- Keeps rain and wash water out of a drone's battery, between a plastic case and its lid.
- Datum: the middle of the case's rim; y forward.
- Rim outline: 310 x 138 mm, plus a nose that tapers from 126 to 114 mm wide and ends at y = -136.
- Case mouth to keep open: 281 x 131 mm, corners 6.5 mm.
- A plug housing, 71 x 29 mm, passes through at y = -114. Water must not creep in along it.
- Stops, 6 mm across, at (±148, ±56), and towers, 10.6 mm across, at (±43, -76) and (±43, -122), hold the closed gap at 1 mm.
- Both parts are thin mouldings and bend between their screws, so the closing force must stay low.
- 20,000 a year.

Thin mouldings can't squeeze solid rubber evenly. Soft closed-cell foam seals at low force and soaks up no water, so I cut the gasket from self-adhesive foam sheet with a steel-rule die.

The sheet is 2 mm thick and the stops close the gap to 1 mm, a squeeze of 50 %. Where the lid bows up between screws, some squeeze is left: even with a gap of 1.3 mm it is still 35 %.

It is one piece, with no joints to leak. The outline stays 0.5 mm inside the rim, so that no foam shows or catches. Along the long sides this leaves a band only 3 mm wide; the adhesive keeps it straight during assembly.

The opening for the plug housing is 69 x 27 mm, 1 mm tight on each side. The lid is hollow there and doesn't press on the foam, so only the foam's grip on the housing seals. The housing hangs from the lid and can sit 0.35 mm off centre: 0.2 mm by the play of its own screws and 0.15 mm by that of the lid's. Foam only 0.3 mm tight would then stand 0.05 mm clear on one side, and more where the die cuts wide. At 1 mm it still grips by 0.65 mm there, less what the die cuts wide. Round holes of 6 and 10.6 mm fit over the stops and towers, which also locate the gasket.

CAD program (CadQuery, mm):

```python
"""Lid gasket."""

import cadquery as cq

SIDES = (1, -1)
PACK_X = 143
PACK_HALF = 69
PACK_WALL = 2.5
LID_X = 155
LID_SCREW_X, LID_SCREW_Y = 148, 56
LID_SCREWS = [(sx * LID_SCREW_X, sy * LID_SCREW_Y) for sx in SIDES for sy in SIDES]
BEAK_SCREWS = [(s * 43, y) for s in SIDES for y in (-76, -122)]
TOWER_D = 10.6
BEAK_X = 57
BEAK_Y = -136
PLUG_Y = -114
SHROUD = (71, 29)
LID_SEAL_T = 2
SEAL_STOP_D = 6


def both_sides(half):
    """An outline from its right half."""
    return [*half, *((-c[0], *c[1:]) for c in reversed(half))]


def pad(corners, thick):
    """An outline through corners (x, y, radius), extruded."""
    body = cq.Workplane("XY").polyline([c[:2] for c in corners]).close().extrude(thick)
    for x, y, r in corners:
        body = body.edges(cq.selectors.NearestToPointSelector((x, y, thick / 2))).fillet(r)
    return body


def pack_mouth(thick):
    return (
        cq.Workplane("XY")
        .rect(2 * (PACK_X - PACK_WALL), 2 * (PACK_HALF - PACK_WALL) - 2)
        .extrude(thick)
        .edges("|Z")
        .fillet(6.5)
    )


def round_shroud(gap, thick):
    return (
        cq.Workplane("XY")
        .center(0, PLUG_Y)
        .rect(SHROUD[0] + 2 * gap, SHROUD[1] + 2 * gap)
        .extrude(thick)
        .edges("|Z")
        .fillet(4 + gap)
    )


def lid_gasket(thick):
    """It stays inside the lid's edge, and also closes round the plug, which can sit 0.35 off centre."""
    return (
        pad(lid_plan(0.5), thick)
        .cut(pack_mouth(thick))
        .cut(round_shroud(-1, thick))
        .faces(">Z")
        .workplane(origin=(0, 0, 0))
        .pushPoints(LID_SCREWS)
        .hole(SEAL_STOP_D)
        .pushPoints(BEAK_SCREWS)
        .hole(TOWER_D)
    )


def lid_plan(wall=0):
    return both_sides([
        (BEAK_X - wall, BEAK_Y + wall, 12 - wall),
        (BEAK_X + 6 - wall, wall - PACK_HALF, 3 + wall),
        (LID_X - wall, wall - PACK_HALF, 8 - wall),
        (LID_X - wall, PACK_HALF - wall, 8 - wall),
    ])


result = lid_gasket(LID_SEAL_T)
```
